A truck's rear mudguard, an arched 2 mm steel sheet 600 mm wide with an outside radius of 640 mm, hangs from a deck bearer, a tube 50 mm wide with corners rounded to 6 mm, whose underside is 180 mm above the guard's crown. Two hangers hold each guard, 110 mm in from its edges, which makes 480 a year. The guard with its flap weighs about 20 kg, its centre of mass lies about 250 mm below the crown, and potholes shake it with up to 5 g in any direction, in constant spray.

The gap fixes the length at 180 mm; the section is free. A flat strap would do for the weight but would sway fore and aft, so I take square tube, 50 x 50 x 3 mm, in mild steel S235. It is as wide as the bearer above it, so its fore and aft walls land on the bearer's rounded corners, and there a groove weld fills the gap.

With the hangers' two ribs, described below, the guard weighs about 25 kg, so at 5 g it pulls with about 1.2 kN. Sideways, that acts some 410 mm below the bearer, and each of the two hangers takes half: 0.25 kNm on a section modulus of about 7,800 mm³, or 32 MPa. That leaves plenty for fatigue in the tube and at the upper weld.

At the lower weld the guard's 2 mm sheet is too weak to hold the guard alone. There an up-and-down shake is the worst, as the guard juts out ahead of the tubes and behind them. The rear part with the flap is about 12 kg, centred some 400 mm behind the tubes, so at 5 g it bends the sheet with 0.24 kNm, half of it at each hanger. Even spread over 300 mm, half the guard's width, that is 0.12 kNm on 200 mm³, or about 600 MPa, and mild steel yields at 235. So each hanger has a rib of 5 mm plate in the same steel, 40 mm high and cut to the arch, welded to the side of the tube and along the top of the guard from end to end of the arch, clear of the flap. The two ribs add 5 kg to a guard; with that, a rib bears 0.14 kNm on 1,330 mm³, or about 105 MPa.

Both ends of the tube are sawn square. Over the tube's 50 mm the arched guard falls away by only 0.5 mm at the edges, which the weld bridges, so the lower end needs no shaping. The rib is cut to stand 0.5 mm off the guard, and its weld fills that too. Paint goes on after welding.

The model, in OpenSCAD:

```openscad
// Mudguard hanger.

$fn = 96;

FRAME_TOP = 1100;
RAIL = [100, 250, 8];
BEARER = [50, 80, 3];
HANGER = [50, 50, 3];
DECK_Z = FRAME_TOP + RAIL[1];
WING_AT = [4510, 450];
WING_R = 640;
RIB = [5, 40]; // thickness, height
RIB_GAP = 0.5; // between rib and guard, filled by the weld
RIB_BITE = 0.1; // the rib is drawn this far into the tube, as the weld makes them one piece
RIB_END = 200; // level of the rib's ends above the centre of the arch

start = WING_AT[1] + WING_R - DECK_Z + BEARER[1];
end = 0;

width = HANGER[0];
height = HANGER[1];
wall = HANGER[2];
radius = 2 * wall;

eps = 0.01;

module rounded_rect(size, r) {
    offset(r = r)
        square([size[0] - 2 * r, size[1] - 2 * r], center = true);
}

module bore() {
    translate([0, 0, start - eps])
        linear_extrude(height = end - start + 2 * eps)
            rounded_rect([width - 2 * wall, height - 2 * wall], radius - wall);
}

module tube() {
    difference() {
        translate([0, 0, start])
            linear_extrude(height = end - start)
                rounded_rect([width, height], radius);
        bore();
    }
}

// The rib lies against the tube's side and follows the arch of the guard
arch_z = start - WING_R;

module above_ends() {
    translate([-1.5 * WING_R, RIB_END])
        square([3 * WING_R, 2 * WING_R]);
}

module rib() {
    translate([0, width / 2 - RIB_BITE + RIB[0], arch_z])
        rotate([90, 0, 0])
            linear_extrude(height = RIB[0])
                intersection() {
                    difference() {
                        circle(r = WING_R + RIB_GAP + RIB[1], $fn = 720);
                        circle(r = WING_R + RIB_GAP, $fn = 720);
                    }
                    above_ends();
                }
}

union() {
    tube();
    rib();
}
```
